Two upright posts join the lower and upper guard rails at the far side of a reel-handling tool. Each stands on the lower rail's top face, the datum, and meets the upper rail's underside 508 mm higher; an M12 screw enters each end on the post's axis, 18 mm deep at the bottom and 22 mm at the top. Both rails are 45 mm wide, and a flat steel tab rises 28 mm above the datum, 22.5 mm behind the axis, to stop the post turning. Someone steadying themselves may pull sideways with 500 N at mid-height. The tool is moved by hand, so weight matters. Production is 300 posts a year, for indoor use.

A stock slotted profile, 45 x 45 mm, matches the rails' width, and its flat side lies against the tab. Sawing it to 508 mm and tapping both ends is all the work it needs.

Pulled with 500 N at mid-height, the post carries 64 N m at most. The section has a modulus of about 11 cm³, so the stress is near 6 MPa. Strength does not decide here. The screw in the core and the width for the tab do.

The profile's 10.2 mm core hole is tapped M12 for 28 mm at each end, which leaves at least 6 mm beyond the longer screw. Aluminium 6063-T6 keeps the post to about 1.7 kg. The slots come with the stock section and nothing here uses them. The finish is anodised.

The part in CadQuery (millimetres):

```python
"""Guard post. Slotted aluminium profile 45 x 45, slot 10, tapped M12 in its core."""

import cadquery as cq

TAP_DRILL = {3: 2.5, 4: 3.3, 5: 4.2, 6: 5, 8: 6.8, 10: 8.5, 12: 10.2, 16: 14, 20: 17.5}
FRAME_W = 60
FRAME_CORNER = 8
BEAM_Z = 770
BEAM_UNDER = BEAM_Z - FRAME_W / 2
GUARD_W = 45
GUARD_T = 12
GUARD_Z = 228
BOW_Z = BEAM_UNDER + FRAME_CORNER
GUARD_L = BOW_Z - GUARD_Z - GUARD_T

half = GUARD_W / 2
post = (
    cq.Workplane("XY")
    .box(GUARD_W, GUARD_W, GUARD_L, centered=(True, True, False))
    .edges("|Z")
    .fillet(3)
)

slot = (
    cq.Workplane("XY")
    .polyline([(half, -5), (half, 5), (16.5, 5), (16.5, 10), (14, 10), (10, 6), (10, -6), (14, -10), (16.5, -10), (16.5, -5)])
    .close()
    .extrude(GUARD_L)
)
for i in range(4):
    post = post.cut(slot.rotate((0, 0, 0), (0, 0, 1), 90 * i))

post = (
    post.faces(">Z")
    .workplane(origin=(0, 0, GUARD_L))
    .hole(TAP_DRILL[12])
    .faces(">Z")
    .workplane(origin=(0, 0, GUARD_L))
    .hole(12, 28)
    .faces("<Z")
    .workplane(origin=(0, 0, 0))
    .hole(12, 28)
)

result = post
```
